We need the shaft that works both legs and both arms of a dancing toy. It turns at 61 rpm, both ways, in two 3.1 mm holes that reach from 10.1 to 12.4 mm either side of the toy's mid-plane.

A plastic clutch disc with a 2.92 mm bore is pressed on from 3.8 to 9.7 mm on the left, and the output gear turns loosely beside it. A spring of about 10 N pushes a washer rightward, whose far face must stop 9.2 mm right of the plane. An eccentric goes on each end, between 12.6 and 17.8 mm out. It must fit one way only and come off for service. If a child holds a leg, the clutch lets 0.12 N m through, which puts 60 N on one eccentric, 15 mm out, at mid-stroke, and more near the stroke's ends. The yearly number is 200,000.

The bearings and the press fit all suit one 3 mm diameter, so I start from drawn free-cutting bar and turn only the ends and grooves. The disc's seat stays at full diameter and is knurled in the same chucking.

Each end has a flat, 0.9 mm from the axis, from 12.6 mm outward. Both flats lie in one plane, so they are milled in one set-up, and a D-shaped bore then fits one way only. The inner end of each flat is also the eccentric's stop.

Three grooves, 0.7 mm wide and 2.3 mm at the root, take E-clips: one outside each eccentric and one behind the washer. That last groove is the weakest section: 60 N acting 3.75 mm beyond the bearing's middle gives about 210 N mm on 1.2 mm³, or 175 MPa. The right eccentric's 0.12 N m also passes through this groove and adds 50 MPa of shear, which makes about 195 MPa together, roughly half of yield. Near the stroke's ends the force can double, so that case must be tested.

It is 39 mm long.

The part in FreeCAD (millimetres):

```python
"""Crank shaft. Its two flats lie in one plane, so that each eccentric goes on one way only.

X points to the toy's left from its mid-plane. The knurl under the clutch disc, from x = 4 to 9.5, is not drawn."""

import FreeCAD as App
import Part
from FreeCAD import Vector

X = Vector(1, 0, 0)
RIB = 1.2
PLAY = 0.2
CASE_X = 12.4
SHAFT_D = 3
SHAFT_L = 39
SHAFT_FLAT = 0.9
SHAFT_END_D = 2.4
SHAFT_FLAT_X = CASE_X + PLAY
CLIP_T = 0.6
CLIP_GROOVE_D = 2.3
CLIP_GROOVE_W = 0.7
WASHER_X = -9.2
SLIDER_X = 15
SLIDER_T = 2.8


def pair(shape):
    return [shape, shape.mirror(Vector(0, 0, 0), X)]


def along_x(d, x0, x1):
    return Part.makeCylinder(d / 2, x1 - x0, Vector(x0, 0, 0), X)


def above_flat(x0, x1):
    """What is cut from the crank shaft to make a flat."""
    return Part.makeBox(x1 - x0, 2 * SHAFT_D, SHAFT_D - SHAFT_FLAT, Vector(x0, -SHAFT_D, SHAFT_FLAT))


SHEAVE_X1 = SLIDER_X + SLIDER_T / 2 + PLAY
CLIP_X = SHEAVE_X1 + RIB  # each eccentric lies between the end of its flat and a clip
GROOVE_XS = [CLIP_X, -CLIP_X - CLIP_GROOVE_W, WASHER_X - CLIP_T]  # where each groove begins

end, r = SHAFT_L / 2, SHAFT_D / 2
shaft = along_x(SHAFT_D, -end, end)
shaft = shaft.makeChamfer(r - SHAFT_END_D / 2, [e for e in shaft.Edges if isinstance(e.Curve, Part.Circle)])
for x in GROOVE_XS:
    shaft = shaft.cut(along_x(2 * SHAFT_D, x, x + CLIP_GROOVE_W).cut(along_x(CLIP_GROOVE_D, x, x + CLIP_GROOVE_W)))
for flat in pair(above_flat(SHAFT_FLAT_X, end)):
    shaft = shaft.cut(flat)

result = shaft.removeSplitter()
Part.show(result)
```
